- Bottom of a rotating, rainproof antenna housing; it carries the azimuth drive. Datum: azimuth axis on its top face. 100 a year.
- Bearing boss: 132 mm neck passing down, flange on top with eight M6 screws on radius 74.
- Pinion bearing: 32 × 7 mm, 105 mm from the axis at 51°. Around it, on that radius line, a motor mount: M5 at −8 and 16, ±37; 6 mm dowels at 4, ±37.
- Two stop blocks, struck faces centred at (±94.1, −20.6), each with two M5 and two dowels.
- Three M5 pillars on radius 108 at 90°, 240°, 325°; a tray on three M4 at x = 0, ±80, y = −123.
- Side plates at x = ±117.5, screwed and dowelled on. A 10 mm cover wall stands on the edges at y = ±136 to ±146, over foam strips.
- Load: 1,100 N, 125 N m tilting.

Gear mesh depends on the distance from neck to pinion bearing, so both belong in one piece. I mill it from 6061 plate, 235 × 292 × 19 mm, and cut bore, bearing seat and dowel holes in one holding.

- The thickness comes from the threads. The M6 holes for the boss are 17.4 mm deep with their drill points, so 19 mm keeps them blind and no water comes up through them.
- The pinion bearing sits in a 7 mm deep seat with a relief below it, so its inner ring turns free.
- Each long side has six M5 threads at 52 mm pitch and two dowels at ±104. The dowels fix the side plates, and the screws only clamp.
- Under the cover wall run two grooves, 6 mm wide and 1 mm deep. They hold the foam strips while the wall seats on metal beside them.
- At the 132 mm bore there is still 51 mm of plate on each side.

The part in CadQuery (millimetres):

```python
"""Floor."""

import math
import cadquery as cq

PITCH = {3: 0.5, 4: 0.7, 5: 0.8, 6: 1, 6.35: 1.27, 8: 1.25, 10: 1.5}  # 6.35 is 1/4-20 UNC
CORE = {3: 2.5, 4: 3.3, 5: 4.2, 6: 5, 6.35: 5.1, 8: 6.8, 10: 8.5}
DRILL_POINT = 140
RUN_OUT = 2.5  # pitches drilled below a blind thread
LEAD = 0.5  # lead-in on spigots, bores and shaft ends
FIT = 0.02  # interference of a press fit, and play of a slip fit
DOWEL_D = 6
DOWEL_DEEP = 9
GASKET_FITTED = 1
HOUSING_R, WRAP_T, WRAP_W, PLATE_T = 146, 10, 235, 19
SIDE_X = WRAP_W / 2
RIM_R = HOUSING_R - WRAP_T / 2
FLOOR_SCREWS = [52 * (k - 2.5) for k in range(6)]
FLOOR_SCREW_Z = -12.5
FLOOR_TAP = (5, 14)  # taps are (thread, depth)
FLOOR_DOWELS = [-104, 104]
FLOOR_DOWEL_Z = -PLATE_T / 2
STRIP_W = 6
MODULE = 1.5
WHEEL_TEETH = 120
PINION_TEETH = 20
CENTRES = MODULE * (WHEEL_TEETH + PINION_TEETH) / 2
TRIP_R = 72
TRIP_D = 10
MOUNT_SCREWS, MOUNT_DOWELS = [(x, y) for x in (-8, 16) for y in (37, -37)], [(4, 37), (4, -37)]
MOUNT_TAP = (5, 11.5)
STEADY_D = 32
STEADY_W = 7
STEADY_RELIEF = (27, 1.5)
STOP_SCREWS, STOP_DOWELS, STOP_TAP = [(-7, -18), (7, -18)], [(-6, -29), (6, -29)], (5, 11.5)  # the dowels take the push, and the screws stand close behind the struck wall
AZIMUTH_RANGE, AZIMUTH_MOTOR = 240, 51
AZIMUTH_OVERRUN = 2.5
NECK_D = 132
BOSS_SCREW_R = 74
BOSS_TAP = (6, 14)
DOG_W = 16
DOG_R = 96
DOG_AT, DOG_TRAVEL = 270, AZIMUTH_RANGE - 180 + math.degrees(math.asin((DOG_W + TRIP_D) / 2 / TRIP_R)) + AZIMUTH_OVERRUN  # the lost motion each way that lets the axis pass a full turn
PILLAR_R = 108
PILLAR_ANGLES = [90, 240, 325]
PILLAR_TAP = (5, 10)
TRAY_SCREWS, TRAY_TAP = [(x, -123) for x in (-80, 0, 80)], (4, 10)


def polar(radius, angle):
    return radius * math.cos(math.radians(angle)), radius * math.sin(math.radians(angle))


def ring_of(radius, count, start=0):
    return [polar(radius, start + 360 * k / count) for k in range(count)]


def about(centre, angle, points):
    """Points of a part that stands at centre and is turned by angle."""
    c, s = polar(1, angle)
    return [(centre[0] + c * x - s * y, centre[1] + s * x + c * y) for x, y in points]


def point_of(d):
    """Length of a drill's point."""
    return d / 2 / math.tan(math.radians(DRILL_POINT / 2))


def drilled_depth(m, depth):
    return round(depth + RUN_OUT * PITCH[m], 1)


def stepped_hole(*corners):
    """The body of a hole from its (diameter, depth) corners, sunk below the origin."""
    points = [(0, 0)] + [(d / 2, -depth) for d, depth in corners]
    if corners[-1][0] > 0:
        points.append((0, -corners[-1][1]))
    return cq.Workplane("XZ").polyline(points).close().revolve(360, (0, 0), (0, 1)).val()


def tapped_hole(m, depth):
    core, deep = CORE[m], drilled_depth(m, depth)
    return stepped_hole((m, 0), (m, depth), (core, depth), (core, deep), (0, deep + point_of(core)))


def dowel_hole(d):
    core, deep = round(d) - 0.2, DOWEL_DEEP + 0.6
    return stepped_hole((d, 0), (d, DOWEL_DEEP), (core, DOWEL_DEEP), (core, deep), (0, deep + point_of(core)))


def led_in_bore(d, depth, *floor):
    return stepped_hole((d + 2 * LEAD, 0), (d, LEAD), (d, depth), *floor)


def holes_at(plane, places, hole):
    """The same hole at each place on a plane."""
    return cq.Workplane(plane).pushPoints(places).eachpoint(hole, useLocalCoordinates=True)


BOSS_SCREWS = ring_of(BOSS_SCREW_R, 8, 22.5)
PILLARS = [polar(PILLAR_R, a) for a in PILLAR_ANGLES]


def stops(middle, travel, radius, half):
    """Centre and turn of the two stop blocks that a dog of that half width meets."""
    return [(about((0, 0), middle + s * travel, [(radius, s * half)])[0], middle + s * travel + 90 * (1 + s)) for s in (1, -1)]


AZIMUTH_STOPS = stops(DOG_AT, DOG_TRAVEL, DOG_R, DOG_W / 2)


def stage_holes(angle, blocks):
    """Pinion bearing, mount screws, all dowels and stop screws in the plate that carries a stage."""
    centre, of_blocks = polar(CENTRES, angle), lambda points: [p for at, turn in blocks for p in about(at, turn, points)]
    return [centre], about(centre, angle, MOUNT_SCREWS), about(centre, angle, MOUNT_DOWELS) + of_blocks(STOP_DOWELS), of_blocks(STOP_SCREWS)


FLOOR_STAGE = stage_holes(AZIMUTH_MOTOR, AZIMUTH_STOPS)
STEADY_SEAT = STEADY_D - FIT / 2
STEADY_FLOOR = [(STEADY_RELIEF[0], STEADY_W), (STEADY_RELIEF[0], STEADY_W + STEADY_RELIEF[1])]
STRIP_Y = [s * RIM_R for s in (1, -1)]

pinion, screws, dowels, stop_screws = FLOOR_STAGE
floor = (
    cq.Workplane("XY")
    .rect(WRAP_W, 2 * HOUSING_R)
    .extrude(-PLATE_T)
    .pushPoints([(0, y) for y in STRIP_Y])
    .rect(WRAP_W, STRIP_W)
    .cutBlind(-GASKET_FITTED)
)

top = cq.Plane.XY()
floor = floor.cut(holes_at(top, [(0, 0)], led_in_bore(NECK_D, PLATE_T)))
floor = floor.cut(holes_at(top, pinion, led_in_bore(STEADY_SEAT, STEADY_W, *STEADY_FLOOR)))
for places, tap in ((BOSS_SCREWS, BOSS_TAP), (screws, MOUNT_TAP), (stop_screws, STOP_TAP), (TRAY_SCREWS, TRAY_TAP), (PILLARS, PILLAR_TAP)):
    floor = floor.cut(holes_at(top, places, tapped_hole(*tap)))
floor = floor.cut(holes_at(top, dowels, dowel_hole(DOWEL_D - FIT)))

for s in (1, -1):
    side = cq.Plane(origin=(s * SIDE_X, 0, 0), xDir=(0, 1, 0), normal=(s, 0, 0))  # its y runs along s * Z
    floor = floor.cut(holes_at(side, [(y, s * FLOOR_SCREW_Z) for y in FLOOR_SCREWS], tapped_hole(*FLOOR_TAP)))
    floor = floor.cut(holes_at(side, [(y, s * FLOOR_DOWEL_Z) for y in FLOOR_DOWELS], dowel_hole(DOWEL_D - FIT)))

result = floor
```
